A motor's encoder needs a cover that comes off for service without cutting or unplugging its cable first; 10,000 are wanted a year, for a dusty place with oil mist. Measured rearward from its seat and from the axis, it lands on four 5 mm stops on an 88 mm circle, 35 degrees from the horizontal, each with an M3 thread, and it closes on a 2 mm rubber gasket, which the stops let it squeeze to 1.6 mm, with a collar 74.3 mm across. The motor runs on 200 V, and the cover is earthed through the stops. The encoder's wires loop back to 38.3 mm; above, a shelf hollowed to a 39 mm radius reaches over the cover to 24.9 mm, with its lower edges 31.3 mm above the axis, and the wires come down through it in a rubber grommet 11.6 mm wide, whose hole is centred 4 mm left, as seen from the shaft, and 13.9 mm back, with the grommet's rear face 5.8 mm behind that centre. Its front lies 2.9 mm behind the seat and butts on a tab of the gasket, equally wide.

A deep, thin, round cover at this volume is a job for the press: DC01 steel 1 mm thick, drawn, restruck, trimmed, pierced and painted. The ears' undersides are masked from the paint, so that bare steel on the stops earths the cover. The cup is 76 mm across, which leaves 1 mm under the shelf and gives a 74 mm bore that nips the collar. It is 44 mm long, so the wires' loop has almost 5 mm to spare.

The end has an edge radius of 5 mm, kind to the draw; the bend into the flange is too tight for it at 1.5 mm, and is restruck to that. The flange keeps its four ears for the screws but is cut back to 0.4 mm from the shelf where it would strike it.

A round hole for the wires would trap the cover on the cable. The opening is therefore a slot that runs out to the rim, 11.3 mm wide, so the grommet and the gasket's tab fill it tightly and the cover still slides straight off.

CAD program (build123d, mm):

```python
"""Encoder cap."""

import math
from build123d import *

FLATS = 80  # flange and body, over the flats
BODY_D = 83
FRONT_L = 29
SHEET = 0.5
SHEETS = 70
STACK_L = SHEET * SHEETS  # stacked to height within 0.25, with a sheet more or less
REAR_Y = FRONT_L + STACK_L
REAR_L = 27
EAR_CIRCLE = 88
EAR_ANGLES = (35, 145, 215, 325)
EAR_R = 4.8
EAR_BLEND = 3
EAR_STOP = (5, 1.6)  # the cap seats on these, which sets its gasket's squeeze at 20%
SHELF_R = 39
SHELF_LOW = 31.3
COLLAR_NIP = 0.15  # the gasket's collar in the cap's bore, and the rubber in its slot
RIM_PLAY = 0.4  # to the shelf
CAP_Y = REAR_Y + REAR_L + EAR_STOP[1]
CAP_D = 76
CAP_L = 44
CAP_T = 1
CAP_EDGE_R = 5
CAP_ROOT_R = 1.5
CAP_INSET = 0.15
M3_CLEAR = 3.4
BOX_Y = (74.5, 106.5)
GROMMET = (1.3, 7)  # wall, and reach below the shelf's top
WINDOW_CORNER = 2
WINDOW = (-4, 9, 9)  # middle, width and length of the wires' way through the grommet


def polar(radius, degrees):
    return radius * math.cos(math.radians(degrees)), radius * math.sin(math.radians(degrees))


def on_circle(diameter, angles):
    return [polar(diameter / 2, a) for a in angles]


def across(y):
    """The plane across the axis at y, as seen from the shaft: a positive extrusion runs forward."""
    return Plane.XZ.offset(-y)


def half_section(points, plane=Plane.XY):
    """An outline to revolve. A point is (radius, height), or (radius, height, corner radius)."""
    with BuildSketch() as section:
        with BuildLine():
            Polyline([p[:2] for p in points], close=True)
        make_face()
        for p in points:
            if len(p) > 2:
                fillet(section.vertices().sort_by_distance((*p[:2], 0))[0], p[2])
    return plane * section.sketch


def eared_outline(inset=0):
    """The rear bracket's rim with its four ears."""
    with BuildSketch() as outline:
        Circle(BODY_D / 2 - inset)
        Rectangle(FLATS - 2 * inset, FLATS - 2 * inset, mode=Mode.INTERSECT)
        for angle in EAR_ANGLES:
            with Locations(polar(EAR_CIRCLE / 2 - EAR_R, angle)):
                SlotCenterToCenter(2 * EAR_R, 2 * (EAR_R - inset), rotation=angle)
        corners = outline.vertices().filter_by(lambda v: abs(math.hypot(v.X, v.Y) - BODY_D / 2 + inset) < 0.01 and max(abs(v.X), abs(v.Y)) < FLATS / 2 - 1)
        fillet(corners, EAR_BLEND + inset)
    return outline.sketch


def strip(span, low, high):
    with BuildSketch() as footprint:
        with Locations((span[0], low)):
            Rectangle(span[1] - span[0], high - low, align=Align.MIN)
    return footprint.sketch


def cap_rim(play, hole):
    """Outline of the cap's flange or its gasket, cut back by play where it passes under the shelf."""
    with BuildSketch() as rim:
        add(eared_outline(CAP_INSET))
        add(strip((-FLATS / 2, FLATS / 2), SHELF_LOW - play, FLATS), mode=Mode.SUBTRACT)
        Circle(SHELF_R - play)
        with Locations(*on_circle(EAR_CIRCLE, EAR_ANGLES)):
            Circle(hole / 2, mode=Mode.SUBTRACT)
    return rim.sketch


def cap_faces(reach):
    """Inner and outer line of the drawn cup, from the axis out to reach."""
    r = CAP_D / 2
    inner = [(0, CAP_L - CAP_T), (r - CAP_T, CAP_L - CAP_T, CAP_EDGE_R - CAP_T), (r - CAP_T, 0, CAP_ROOT_R + CAP_T), (reach, 0)]
    outer = [(0, CAP_L), (r, CAP_L, CAP_EDGE_R), (r, CAP_T, CAP_ROOT_R), (reach, CAP_T)]
    return inner, outer


def grommet_outline(front, shrink=0):
    """Round behind the encoder's wires and square in front, measured sideways from the motor's middle plane and lengthwise from the middle of the wires' way."""
    half, back = WINDOW[1] / 2 + GROMMET[0] - shrink, WINDOW[2] / 2 + GROMMET[0] - shrink
    with BuildSketch() as outline:
        add(strip((WINDOW[0] - half, WINDOW[0] + half), front, back))
        fillet(outline.vertices().group_by(Axis.Y)[-1], WINDOW_CORNER + GROMMET[0] - shrink)
    return outline.sketch


def cap_slot():
    """Open to the rim, so that the cap slides on and off past the wires. The gasket's tab and the grommet fill it."""
    return Pos(0, BOX_Y[1] - CAP_Y) * grommet_outline(CAP_Y - BOX_Y[1] - 1, COLLAR_NIP)


inner, outer = cap_faces(EAR_CIRCLE / 2 + EAR_R + 1)
with BuildPart() as cap:
    revolve(half_section(inner + outer[::-1]), Axis.Y)
    extrude(across(-1) * cap_rim(RIM_PLAY, M3_CLEAR), amount=-CAP_L - 2, mode=Mode.INTERSECT)
    extrude(Plane.XY.offset(SHELF_LOW) * cap_slot(), amount=FLATS / 2 - SHELF_LOW, mode=Mode.SUBTRACT)

result = cap.part
```
